Each side of an ROV's bow carries a lamp, and someone on deck has to be able to aim it up or down with one key from outside the frame.

The lamp has a round neck, 28 mm across and 19 mm long, behind a head of 38 mm. Its cable leaves from the back. The lamp's axis must lie 20.5 mm inboard of the side plate's inner face. The plate is 10 mm HDPE with a single M5 countersunk hole, about which the lamp is to tilt.

The lamp weighs roughly 0.1 kg, and drag at 1 m/s is below 1 N, but it must keep its setting under vibration. Neck and head are anodised aluminium in sea water. Two per vehicle, 200 a year.

One key means one screw, so the same screw has to grip the lamp, hold the part to the plate and lock the tilt. A split clamp does all three.

The body wraps the 28 mm neck with a 5 mm wall, and has a 3 mm slit below. The M5 screw crosses the slit 19.5 mm under the lamp's axis. It passes freely through the half next to the plate and threads into the far half, which has 13.5 mm of thread. Tightening shuts the slit on the neck and pulls the flat side against the plate. Slackened, the whole part turns about the screw.

At that distance nearly 3 mm of material remains between the screw's hole and the neck.

Acetal bends at the slit without cracking, and does not scratch the anodising. The part is a flat profile milled from 10 mm sheet, and leaves 9 mm of neck free behind it.

The part in FreeCAD (millimetres):

```python
"""Lamp holder. One screw through the side plate shuts the slit and sets the tilt."""

import math

import FreeCAD as App
import Part
from FreeCAD import Vector

WIDTH = 355
PLATE = 10
INNER = WIDTH / 2 - PLATE  # inner face of a side plate
LAMP_X = 147
LAMP_D = 38
LAMP_NECK = 28
HOLDER_T, HOLDER_BOLT, HOLDER_DROP, HOLDER_LUG, SLIT = 10, 19.5, 25, 15, 3
CLEAR = {2: 2.4, 3: 3.4, 4: 4.5, 5: 5.5, 6: 6.6}
X = Vector(1, 0, 0)


def outline(z, *corners):
    """A flat outline at height z through (x, y); the third number rounds that corner."""
    points = [Vector(x, y, z) for x, y, size in corners]
    arcs = []
    for i, corner in enumerate(points):
        size = corners[i][2]
        back = (points[i - 1] - corner).normalize()
        ahead = (points[(i + 1) % len(points)] - corner).normalize()
        half = back.getAngle(ahead) / 2
        reach = size / math.tan(half)
        middle = corner + (back + ahead).normalize() * (size / math.sin(half) - size)
        arcs.append((corner + back * reach, middle, corner + ahead * reach))
    edges = []
    for i, (start, middle, end) in enumerate(arcs):
        edges.append(Part.Arc(start, middle, end).toShape())
        edges.append(Part.LineSegment(end, arcs[(i + 1) % len(arcs)][0]).toShape())
    return Part.Face(Part.Wire(edges))


def bore(d, depth):
    return Part.makeCylinder(d / 2, depth, Vector(side, -HOLDER_BOLT, 0), -X)


side, r = INNER - LAMP_X, LAMP_D / 2
holder = outline(
    -HOLDER_T / 2,
    (-HOLDER_LUG, -HOLDER_DROP, 2),
    (side, -HOLDER_DROP, 1),
    (side, r, r - 0.5),
    (-r, r, r - 0.5),
    (-r, -8, 12),
    (-HOLDER_LUG, -15, 4),
).extrude(Vector(0, 0, HOLDER_T))

neck = Part.makeCylinder(LAMP_NECK / 2, HOLDER_T, Vector(0, 0, -HOLDER_T / 2))
neck.rotate(Vector(0, 0, 0), Vector(0, 0, 1), -90)  # seam towards the slit
holder = holder.cut(neck)
holder = holder.cut(Part.makeBox(SLIT, HOLDER_DROP, HOLDER_T, Vector(-SLIT / 2, -HOLDER_DROP, -HOLDER_T / 2)))

holder = holder.cut(bore(CLEAR[5], side))
holder = holder.cut(bore(5, side + r))  # M5

result = holder.removeSplitter()
Part.show(result)
```
